- Runs in a 14 mm hard-anodised aluminium bore, with 12.7 mm of stroke and air to 7 bar on either side (108 N).
- Screwed onto a rod with a 5.95 mm stem, a cone at 30 degrees to the axis (60 degrees included) and an M5 stud 8 mm long.
- Takes a nitrile O-ring, 11 x 1.5.
- A polyurethane washer, 5.5 x 10 x 2, cushions each end of the stroke. One sits on the rod against the piston's front; the piston itself must carry the other at the back.
- The rear washer stops on the bore's floor. Air enters there through a 2.5 mm hole, centred 6.2 mm from the floor, which the seal must not cross.
- The jaw's own rods do the guiding. Make 1,000 a year.

The seal has to stop short of the air hole, whose far edge is 7.45 mm from the floor. With a 2 mm washer and a tail of 8 mm, the head starts 10 mm from the floor and the seal sits at 13 mm. The tail is 10 mm across, so air can flow round it.

The head is 13.7 mm, 0.15 mm clear a side, because the piston must not guide. Its groove leaves 1.25 mm for the 1.5 mm cord, a squeeze of one sixth.

Brass turns fast and is soft against the anodised bore should it ever touch. The socket has a short pilot and a cone that centres the rod. The M5 thread is blind, so no air leaks along it. A 6 mm stub with a 6.6 mm barb holds the rear washer, which is stretched over it. Two flats, 9 mm across, take a spanner.

The part in CadQuery (millimetres):

```python
"""Piston."""

import math
import cadquery as cq

LEAD_IN = 0.3
SMALL_LEAD_IN = 0.2
M5 = (5, 0.8, 4.2)
DRILL_POINT = 118
TAP_RUN_OUT = 1.5  # pitches of drilled hole under a thread
BORE_D = 14  # honed and hard-anodised
PISTON_PLAY = 0.3
GROOVE_DEPTH = 1.25
GROOVE_WIDTH = 2
PISTON_HEAD, PISTON_TAIL, PISTON_TAIL_D = 6, 8, 10
PISTON_FLATS, PISTON_FLATS_LENGTH = 9, 5  # for a spanner
PISTON_TAP_DEPTH = 11.6  # blind, so that no air passes along the thread
STUB_D, STUB_NECK, BARB_D, BARB_LENGTH = 6, 0.9, 6.6, 0.4
PISTON_ROD_D = 6
SPIGOT_LENGTH = 1.5
SHOULDER_ANGLE = 30  # from the axis, of the socket's cone, in which the rod's cone seats
PISTON_LENGTH = PISTON_HEAD + PISTON_TAIL
SOCKET_CONE = (PISTON_ROD_D - M5[0]) / 2 / math.tan(math.radians(SHOULDER_ANGLE))


def point_length(d):
    return d / 2 / math.tan(math.radians(DRILL_POINT / 2))


def drilled_depth(thread, depth):
    return depth + TAP_RUN_OUT * thread[1]


# One bumper washer lies on the front face at z = 0, the other on the tail, which keeps the seal short of the air hole.
# With the rear washer stopped on it, the bore's floor is at z = 16
piston = (
    cq.Workplane("XY")
    .circle((BORE_D - PISTON_PLAY) / 2)
    .extrude(PISTON_HEAD)
    .edges("%CIRCLE")
    .chamfer(LEAD_IN)
    .faces(">Z")
    .workplane()
    .circle(PISTON_TAIL_D / 2)
    .extrude(PISTON_TAIL)
    .faces(">Z")
    .edges()
    .chamfer(SMALL_LEAD_IN)
    # Barbed stub for the bumper
    .faces(">Z")
    .workplane()
    .circle(STUB_D / 2)
    .extrude(STUB_NECK)
    .faces(">Z")
    .workplane()
    .circle(BARB_D / 2)
    .extrude(BARB_LENGTH)
    .faces(">Z")
    .edges()
    .chamfer(SMALL_LEAD_IN)
)

# Seal groove, and the socket with its cone and the tapped hole
groove = (
    cq.Workplane("XY", origin=(0, 0, (PISTON_HEAD - GROOVE_WIDTH) / 2))
    .circle(BORE_D / 2)
    .circle(BORE_D / 2 - GROOVE_DEPTH)
    .extrude(GROOVE_WIDTH)
)
socket, cone_end = PISTON_ROD_D / 2, SPIGOT_LENGTH + SOCKET_CONE
drill_end = drilled_depth(M5, PISTON_TAP_DEPTH)
bore = (
    cq.Workplane("XZ")
    .polyline(
        [
            (0, 0),
            (socket + LEAD_IN, 0),
            (socket, LEAD_IN),
            (socket, SPIGOT_LENGTH),
            (M5[0] / 2, cone_end),
            (M5[0] / 2, PISTON_TAP_DEPTH),
            (M5[2] / 2, PISTON_TAP_DEPTH),
            (M5[2] / 2, drill_end),
            (0, drill_end + point_length(M5[2])),
        ]
    )
    .close()
    .revolve(360, (0, 0, 0), (0, 1, 0))
)
flats = (
    cq.Workplane("XY", origin=(0, 0, PISTON_LENGTH))
    .rarray(1, PISTON_FLATS + BORE_D, 1, 2)
    .rect(BORE_D, BORE_D)
    .extrude(-PISTON_FLATS_LENGTH)
)

result = piston.cut(groove).cut(bore).cut(flats)
```
